The cloth bag over a robot's wrist ends in a mouth that is tied just behind the tool flange. Spray runs down the hand and into that tie. We want something soft that covers the tie and throws the water off outside the bag.

Take the hand's axis, and the strap's edge on the flange side, as the datum. The strap is 8 mm wide and 104 mm across its outside. Behind it the bag swells: 19 mm back it reaches up to 82 mm from the axis, and 32 mm back up to 111 mm. The tool flange, 125 mm across, turns 5 mm ahead of the strap, so stay behind the datum. Two 32 mm conduits turn with it and run back past the strap, their middles 167 mm from the axis. The strap is wrapped on after the flange is fitted, and its ends meet at the top.

The hand is mostly level when it is hosed. The piece must survive daily foam and being squashed by hand. 300 a year.

A moulded rubber skirt would need a tool for 300 pieces a year. I use 1 mm coated cloth, like a frill: a flat strip gathered to the strap's circumference and pleated over a fluted pad.

It starts at a radius of 52.1, on the strap, and opens backwards over 30. There the valleys lie at 119 and the tips at 137, outside the swelling bag. Nothing stands ahead of the strap, so the tool flange turns freely.

At the root another 6 of cloth is turned back under the frill and sewn to the strap. Without it the cone would only touch the strap with its edge.

Eighteen pleats take up the extra length. The free edge measures about 1.1 m along its folds, against 0.33 m at the strap. The folds also stiffen the cone, and they spring back after squashing.

A closed ring, 104 inside, could not pass the 125 flange, so the frill is open where the strap's ends meet. The strip is cut one pleat longer, 54 at the free edge. That pleat is not sewn to the strap. It laps over the first one, and two plastic press studs close it.

The free edge is centred 5 below the axis. With the hand level, the frill is deepest at the bottom, where the water drips off. With the cloth's thickness the lowest tips reach 145 from the axis. The conduits sweep everything beyond 151, which leaves 6. Centred 28 below, the tips would reach 169 and rub by 18.

The frill stops spray from the front, but the top of the bag slopes down to the strap, and water from there runs in under the frill to the tie. I ask the bag's designer to glue a 10 mm cord of closed-cell foam over the top half of the bag, 40 behind the datum, to lead that water down both sides. Until the bag has it, the tie gets wet from above. At 35 the cord would touch the frill: at the sides it stands out to 121 from the axis, and the valleys lie at 119.

The part in CadQuery (millimetres):

```python
"""Wrist ruff. z = 0 is the strap's edge on the flange side; z runs back from there along the hand's axis, and x points up."""

import math
import cadquery as cq


def polar(r, angle):
    return r * math.cos(math.radians(angle)), r * math.sin(math.radians(angle))


CLOTH = 1
STRIP = 4
HEM = 6  # of cloth, turned back under the frill and sewn to the strap
LAP_LIFT = 4  # outward, so that the lap is drawn clear of the pleat under it
ROOT, VALLEY, TIP = 52.1, 119, 137
CENTRE = (-5, 0)
HEIGHT = 30
PLEATS = 18


def pleats():
    """The cone's outline at the root and at the free edge."""
    creases = [
        (r, 360 * (k + share) / PLEATS)
        for k in range(PLEATS)
        for r, share in ((VALLEY, 0.1), (TIP, 0.45), (TIP, 0.55), (VALLEY, 0.9))
    ]
    root = [cq.Vector(*polar(ROOT, angle), 0) for _, angle in creases]
    edge = [cq.Vector(*polar(r, angle), HEIGHT) + cq.Vector(*CENTRE, 0) for r, angle in creases]
    return root, edge


def through_cloth(outline, creases):
    """The same outline on the cloth's other face."""
    points = []
    for k, (point, crease) in enumerate(zip(outline, creases)):
        a, b = (
            run.cross(crease).normalized()
            for run in (point - outline[k - 1], outline[(k + 1) % len(outline)] - point)
        )
        across = (a + b).normalized() * CLOTH
        points.append(point + across - crease * (across.z / crease.z))
    return points


def quads(lines):
    """The faces between neighbouring lines."""
    return [
        cq.Face.makeRuledSurface(*[cq.Edge.makeLine(line[k - 1], line[k]) for line in pair])
        for pair in zip(lines, lines[1:])
        for k in range(1, len(pair[0]))
    ]


root, edge = pleats()
creases = [b - a for a, b in zip(root, edge)]
feet = [point + crease * (CLOTH / math.hypot(crease.x, crease.y)) for point, crease in zip(root, creases)]  # where the frill leaves its hem
hem = [root, *[[cq.Vector(point.x, point.y, HEM) for point in line] for line in (root, feet)], feet]
lines = [root, feet, *[[point + crease * (k / STRIP) for point, crease in zip(root, creases)] for k in range(1, STRIP + 1)]]
lines += [through_cloth(line, creases) for line in lines[::-1]]
# The frill is open at the top, where the strap's ends meet. One more pleat, without a hem, laps over the first; its two press studs are not drawn
lap = cq.Vector(*polar(LAP_LIFT, 180 / PLEATS), 0)
lines = [line + [point + lap for point in line[:4]] for line in lines]
sides = quads(hem) + quads([*lines[1:], lines[0]]) + quads([line[len(root) - 1:] for line in lines[:2]])
for loop in (lines, hem):  # their two ends
    half = len(loop) // 2
    for k in (0, -1):
        sides += quads([[line[k] for line in part] for part in (loop[:half], loop[:half - 1:-1])])

frill = cq.Solid.makeSolid(cq.Shell.makeShell(sides))

result = cq.Workplane(obj=frill).clean()
```
